At the end of a robot arm this piece carries the gripper, with a 30 kg carton and up to 229 N m from the last joint; 300 a year, and renters change grippers often. One end goes over the joint's 81.9 mm spigot, which enters 14 mm and has eight radial M4 threads 7 mm in and a 3 mm pin 3.5 mm in, all measured from the mouth; a 1 mm rubber band, 92 mm outside, covers those screws. The other end is an ISO 9409-1-50-4-M6 face: four M6 on a 50 mm circle, a 31.5 mm recess and a 6 mm dowel. A hose bracket may be screwed on with eight M3 on a 69.5 mm circle, and a 10 mm air union and an 8 mm cable plug must pull out through the middle.

All the faces share one axis, so it is turned from 6061 bar and then drilled. The joint's end is an 82 mm socket, 14 mm deep, in a 4 mm wall with eight countersunk holes, a slot for the pin and a 90 mm seat for the band. At 229 N m each M4 takes 229 / 0.041 / 8 = 700 N.

From there the outside steps from 92 to 76 to 63 mm. The 76 mm step gives the hose bracket a flat ring with its eight M3 threads. The last step is the standard face, 45 mm from the mouth.

A 20 mm hole lets the union and the plug through. Behind it a 63 mm chamber, 11 mm deep, gives the cable and hose room and saves weight. The 20 mm of metal that remains under the face takes 11 mm of M6 thread in blind holes, so dust can't enter by them.

The model, in OpenSCAD:

```openscad
// Tool flange.

$fn = 96;

PITCH = [[3, 0.5], [6, 1]];
TAP_DRILL = [[3, 2.5], [6, 5]];
CLEARANCE = 4.5;  // M4
SUNK = 0.4;  // a countersunk head lies this far under a round face
LEAD_IN = 0.5;
SLIP = 0.1;  // of what slides into a housing
BAND = 1;

branch_d = 92;
spigot_d = 82;
spigot_h = 14;
radial = [4, 8];  // thread and count
band_d = branch_d - 2 * BAND;
band_seat = spigot_h - 1;

CLOCK_PIN = 3;
KEY_SLOT = 6;
TOOL_STEPS = [[92, 18], [76, 31], [63, 45]];  // diameter, and where it ends
TOOL_PCD = 50;  // ISO 9409-1-50-4-M6
TOOL_RECESS = 31.5;
TOOL_BORE = 20;
STEP_PCD = 69.5;  // screws in the middle step close the holes for a hose bracket
STEP_SCREWS = 8;
TOOL_FACE = TOOL_STEPS[2][1];

eps = 0.01;

module bolt_circle(pcd, count, z, start = 0) {
    for (k = [0 : count - 1])
        rotate([0, 0, start + 360 * k / count])
            translate([pcd / 2, 0, z])
                children();
}

// Places on a cylinder that look outward, half a step off the axes.
module round_about(d, count, z) {
    bolt_circle(d, count, z, 180 / count)
        rotate([0, 90, 0])
            children();
}

// Each hole runs from its place along -z.
module drilled(d, depth) {
    rotate_extrude()
        polygon([[0, eps], [d / 2, eps], [d / 2, -depth], [0, -depth - d / 2 / tan(70)]]);
}

module tapped(m, thread) {
    drilled(lookup(m, TAP_DRILL), thread + 2 * lookup(m, PITCH));
    translate([0, 0, -thread])
        cylinder(d = m, h = thread + eps);
}

module countersunk(m, depth) {
    r = CLEARANCE / 2;
    head_r = (2.24 * m + 2 * SUNK) / 2;
    rotate_extrude()
        polygon([[0, eps], [head_r + eps, eps], [r, r - head_r], [r, -depth], [0, -depth]]);
}

// Round the socket. They draw it onto the spigot, and hold the axis's peak torque by friction.
module socket_holes() {
    round_about(band_d, radial[1], spigot_h / 2)
        countersunk(radial[0], (band_d - spigot_d) / 2 + 1);
}

// The slot for the spigot's pin.
module pin_slot() {
    translate([spigot_d / 2 - 1, -(CLOCK_PIN + SLIP) / 2, -eps])
        cube([(band_d - spigot_d) / 2 + 1.5, CLOCK_PIN + SLIP, KEY_SLOT + eps]);
}

// z runs from the wrist to the tool's face.
module tool_flange_profile() {
    r = spigot_d / 2;
    r0 = TOOL_STEPS[0][0] / 2;
    z0 = TOOL_STEPS[0][1];
    r1 = TOOL_STEPS[1][0] / 2;
    z1 = TOOL_STEPS[1][1];
    r2 = TOOL_STEPS[2][0] / 2;
    z2 = TOOL_STEPS[2][1];
    polygon([
        [r, LEAD_IN], [r + LEAD_IN, 0],
        [band_d / 2, 0], [band_d / 2, band_seat],
        [r0, band_seat], [r0, z0 - 1.5], [r0 - 1.5, z0],
        [r1, z0], [r1, z1 - 0.3], [r1 - 0.3, z1],
        [r2, z1], [r2, z2 - 1], [r2 - 1, z2],
        [TOOL_RECESS / 2 + LEAD_IN, z2], [TOOL_RECESS / 2, z2 - LEAD_IN],
        [TOOL_RECESS / 2, z2 - 6], [TOOL_BORE / 2, z2 - 6],
        [TOOL_BORE / 2, z1 - 6], [r2, z1 - 6],
        [r2, spigot_h], [r, spigot_h]
    ]);
}

module tool_flange_holes() {
    bolt_circle(TOOL_PCD, 4, TOOL_FACE, 45)
        tapped(6, 11);
    translate([TOOL_PCD / 2, 0, TOOL_FACE])
        drilled(6, 7);
    bolt_circle(STEP_PCD, STEP_SCREWS, TOOL_STEPS[1][1], 180 / STEP_SCREWS)
        tapped(3, 7);
    socket_holes();
}

difference() {
    rotate_extrude($fn = 192)
        tool_flange_profile();
    pin_slot();
    tool_flange_holes();
}
```
